Two of these close a wheel motor, one at each end, and carry the turning hub on its standing axle; 400 are needed a year. From the motor's middle, the rotor ring ends at 25 mm, with a 132.4 mm bore and threads for nine M4 and three M3 screws on a 145 mm circle. A recess in its mouth, 134.7 mm across and 2.2 mm deep, holds a 132 x 1.5 mm O-ring. The drum round it has a 153 mm bore at its narrower end. A 6004 bearing (42 x 12 mm) lies from 17 to 29 mm and brings up to 2,320 N. A 25 x 32 x 4 mm seal sits outside it, below a collar that widens at 48 mm. A side plate with a 44.5 mm hole lies from 33 to 36 mm. It also has a 6.5 mm hole at 51.5 mm radius, for the head of a port screw. Inside, sensor legs reach 26.6 mm high at 62 mm radius. Rain must stay out, and the closed motor needs a point for a leak test.

Most of this shape is thin wall round a deep hub, so it is sand cast in A356 and turned only where it fits. One pattern serves both ends.

The bearing seat is 41.97 mm, tight because the outer ring turns. A shoulder at 29 mm and a circlip hold the bearing. The hub round it is about 5 mm thick, and six ribs tie it to a 4 mm end wall. A 40 mm boss runs out to 47 mm for the seal and stays 1 mm below the collar. A 44.2 mm pilot centres the side plate.

The rim is 8 mm thick and 152.4 mm across, so it enters the drum. Its spigot, 132.28 mm by 5.5 mm, centres the cover in the ring and squeezes the O-ring by 0.29 mm, or 19%, which keeps rain out of that joint. The spigot is also turned inside, to 126.5 mm, for a sure 2.9 mm wall and over 1 mm of room round the sensor legs. The three M3 heads are sunk, to lie under the side plate. An M3 port at 51.5 mm radius serves the leak test, and a self-sealing screw then closes it through the side plate's hole.

CAD program (build123d, mm):

```python
"""Motor cover."""

from math import radians, tan
from build123d import *

HUB_W = 72
BREAK = 0.5  # lead-in chamfers
PLATE_T = 3
PLATE_HOLE = 44.5
MOTOR_W = HUB_W - 2 * PLATE_T
DRUM_BORE = 153
FACE_SCREWS, SCREW_CIRCLE, FACE_HOLE = 9, 145, 4.5
PORT_R = 51.5
PORT_THREAD = 3
STATOR_D = 125
AIR_GAP = 0.6
MAGNET_T = 3
GLUE = 0.1
RING_BORE = STATOR_D + 2 * (AIR_GAP + MAGNET_T + GLUE)
RING_W = 50
BOSS_OD, BOSS_TOP, PILOT_D = 40, 47, PLATE_HOLE - 0.3
COVER_D, COVER_WALL, COVER_ROOM_D, COVER_FILLET = DRUM_BORE - 0.6, 4, 122.5, 3
SPIGOT_D, SPIGOT_L = RING_BORE - 0.12, 5.5
SPIGOT_BORE, SPIGOT_BORE_TO = 126.5, 28  # turned, for a sure wall and sure room round the Hall sensors' legs
COVER_HUB_D, COVER_HUB_END, COVER_BORE, COVER_RELIEF_D = 53, 13.5, 28, 37
COVER_RIBS, RIB_T, RIB_H, RIB_TO, RIB_FILLET = 6, 4, 6, 48, 2
COVER_SCREWS, COVER_SCREW_AT, COVER_HOLE, COVER_CBORE_D, COVER_CBORE_DEPTH = 3, 60, 3.4, 6, 3.5
BEARING_D = 42
BEARING_W = 12
BEARING_Z = 17
BEARING_SEAT_D = BEARING_D - 0.03
BORE_GROOVE_D, BORE_GROOVE_W = 44.5, 1.85  # DIN 472 for 42 mm
SEAL_D = 32
SEAL_W = 4


def section(points):
    """Half section of a turned piece: (radius, height) corners."""
    with BuildSketch(Plane.XZ) as half:
        with BuildLine():
            Polyline(*points, close=True)
        make_face()
    return half.sketch


COVER_IN, COVER_OUT = RING_W / 2, MOTOR_W / 2
COVER_ROOF = COVER_OUT - COVER_WALL
COVER_OUTSIDE = [(BOSS_OD / 2 - BREAK, BOSS_TOP), (BOSS_OD / 2, BOSS_TOP - BREAK), (BOSS_OD / 2, HUB_W / 2), (PILOT_D / 2 - BREAK, HUB_W / 2), (PILOT_D / 2, HUB_W / 2 - BREAK), (PILOT_D / 2, COVER_OUT), (COVER_D / 2 - BREAK, COVER_OUT), (COVER_D / 2, COVER_OUT - BREAK)]
COVER_SPIGOT = [(COVER_D / 2, COVER_IN), (SPIGOT_D / 2, COVER_IN), (SPIGOT_D / 2, COVER_IN - SPIGOT_L + BREAK), (SPIGOT_D / 2 - BREAK, COVER_IN - SPIGOT_L)]
COVER_SPIGOT_BORE = [(SPIGOT_BORE / 2 + BREAK, COVER_IN - SPIGOT_L), (SPIGOT_BORE / 2, COVER_IN - SPIGOT_L + BREAK), (SPIGOT_BORE / 2, SPIGOT_BORE_TO), (COVER_ROOM_D / 2 - COVER_FILLET, SPIGOT_BORE_TO)]
COVER_SEATS = [(BEARING_SEAT_D / 2 + BREAK, COVER_HUB_END), (BEARING_SEAT_D / 2, COVER_HUB_END + BREAK), (BEARING_SEAT_D / 2, BEARING_Z + BEARING_W), (COVER_RELIEF_D / 2, BEARING_Z + BEARING_W), (COVER_RELIEF_D / 2, BEARING_Z + BEARING_W + 1), (COVER_BORE / 2, BEARING_Z + BEARING_W + 1)]
COVER_SEAL_SEAT = [(COVER_BORE / 2, BOSS_TOP - SEAL_W), (SEAL_D / 2, BOSS_TOP - SEAL_W), (SEAL_D / 2, BOSS_TOP - BREAK), (SEAL_D / 2 + BREAK, BOSS_TOP)]


def cover_room(floor=0):
    """The hollow between hub and rim, as cast, down to z = floor."""
    spread = (COVER_ROOF - floor) * tan(radians(2))
    half = section([(COVER_HUB_D / 2 - spread, floor), (COVER_ROOM_D / 2 + spread, floor), (COVER_ROOM_D / 2, COVER_ROOF), (COVER_HUB_D / 2, COVER_ROOF)])
    with BuildPart() as room:
        revolve(half, Axis.Z)
        fillet(room.edges().filter_by(GeomType.CIRCLE).group_by(Axis.Z)[-1], COVER_FILLET)
        with BuildPart(mode=Mode.PRIVATE) as rib:
            with BuildSketch(Plane.XZ):
                Polygon((BEARING_D / 2, COVER_ROOF - RIB_H), (RIB_TO + 4, COVER_ROOF + 1), (BEARING_D / 2, COVER_ROOF + 1), align=None)
            extrude(amount=RIB_T, both=True)
            with BuildSketch(Plane.YZ):
                with Locations((0, COVER_ROOF - RIB_H)):
                    Trapezoid(RIB_T + 1, RIB_H + 2, 85, rotation=180, align=(Align.CENTER, Align.MAX))
            extrude(amount=COVER_D / 2, mode=Mode.INTERSECT)
        with PolarLocations(0, COVER_RIBS, 180 / COVER_RIBS):
            add(rib.part, mode=Mode.SUBTRACT)
        fillet(room.edges(Select.NEW), RIB_FILLET)
    return room.part


under = [(COVER_D / 4, COVER_IN - SPIGOT_L), (COVER_D / 4, COVER_HUB_END)]
with BuildPart() as cover:
    revolve(section(COVER_OUTSIDE + COVER_SPIGOT + under + COVER_SEATS + COVER_SEAL_SEAT), Axis.Z)
    add(cover_room(), mode=Mode.SUBTRACT)
    revolve(section([*COVER_SPIGOT_BORE, (COVER_ROOM_D / 2 - COVER_FILLET, COVER_IN - SPIGOT_L)]), Axis.Z, mode=Mode.SUBTRACT)
    with BuildSketch(Plane.XZ):
        with Locations((BORE_GROOVE_D / 2, BEARING_Z)):
            Rectangle(2, BORE_GROOVE_W, align=(Align.MAX, Align.MAX))
    revolve(axis=Axis.Z, mode=Mode.SUBTRACT)
    with Locations((0, 0, COVER_OUT)):
        with PolarLocations(SCREW_CIRCLE / 2, FACE_SCREWS):
            Hole(FACE_HOLE / 2)
        with PolarLocations(SCREW_CIRCLE / 2, COVER_SCREWS, COVER_SCREW_AT):
            CounterBoreHole(COVER_HOLE / 2, COVER_CBORE_D / 2, COVER_CBORE_DEPTH)
        with Locations((PORT_R, 0)):
            Hole(PORT_THREAD / 2)

result = cover.part
```
